Eight bottom wheels carry a 540 kg tracked mower on its rubber belts, four to a side and 228 mm apart. Each runs on two sealed bearings, 20 x 47 x 14 mm, on a fixed axle whose shoulders put the bearings' inner faces 24 mm to either side of the wheel's middle. The side plates stand 104 mm apart. Down the belt's middle run two rows of guide teeth, which lie from 12 to 24 mm to each side of the centre line and stand 22 mm above the belt's inner face; the wheel must straddle them and keep the belt from wandering. When a 270 kg tool in front is about to tip the machine, the two front wheels share everything, some 4 kN each. Mud, grit and water are constant. The yearly need is 1600.

The guide teeth split the wheel into two treads with a groove between. The groove is 54 mm wide and 25 mm deep, so the teeth have 3 mm at the sides and at their tips. The treads are 110 mm in diameter and run out to 50 mm from the middle, which leaves 2 mm to each side plate.

Each bearing takes 2 kN of the worst load, well under the static rating of this size. The seats are 46.98 mm, a press fit, because the outer rings turn with the wheel. A 40 mm bore joins them and leaves a 3.5 mm shoulder behind each ring.

Outside the bearings the ends are hollowed to a cone, which saves weight and still leaves a rim 6 mm thick at its chamfered edge. Everything is round, so the wheel is turned from C45 bar, with no pattern to pay for, and the steel stands up to grit better than mild steel.

The part in build123d (millimetres):

```python
"""Roller."""

from functools import cache
from build123d import *

ROLLER_D = 110
ROLLER_W = 100
B6204 = (20, 47, 14)  # bore, outside, width
BEARING_IN = 24  # from a wheel's middle to its bearings
BEARING_OUT = BEARING_IN + B6204[2]
BEARING_SEAT = B6204[1] / 2 - 0.01  # N7, as the outer ring turns


def both_ends(half):
    """A profile that is symmetric about z = 0, from its upper half."""
    return [(r, -z, *fillet_r) for r, z, *fillet_r in reversed(half)] + half


WHEEL_BORE = [(20, BEARING_IN), (BEARING_SEAT, BEARING_IN), (BEARING_SEAT, BEARING_OUT - 0.5), (BEARING_SEAT + 0.5, BEARING_OUT)]
ROLLER_GROOVE = (30, 27)  # radius, half width: room for the guide teeth
ROLLER_OUT = both_ends([ROLLER_GROOVE, (ROLLER_D / 2, ROLLER_GROOVE[1]), (ROLLER_D / 2, ROLLER_W / 2 - 2), (ROLLER_D / 2 - 2, ROLLER_W / 2)])
ROLLER_IN = both_ends(WHEEL_BORE + [(43, BEARING_OUT), (47, ROLLER_W / 2)])


def outline(*corners):
    """A polygon; a corner with a third number is rounded to that radius."""
    with BuildSketch() as sketch:
        Polygon(*[c[:2] for c in corners], align=None)
        for x, y, r in (c for c in corners if len(c) == 3):
            fillet(sketch.vertices().sort_by_distance((x, y, 0))[0], r)
    return sketch.sketch


def turned(outside, bore=None):
    """The half section of a turned piece, ready to revolve about z."""
    bore = bore or [(0, outside[0][1]), (0, outside[-1][1])]
    return Plane.XZ * outline(*outside, *reversed(bore))


def revolved(outside, bore=None):
    with BuildPart() as piece:
        revolve(turned(outside, bore), Axis.Z)
    return piece.part


@cache
def make_roller():
    return revolved(ROLLER_OUT, ROLLER_IN)


result = make_roller()
```
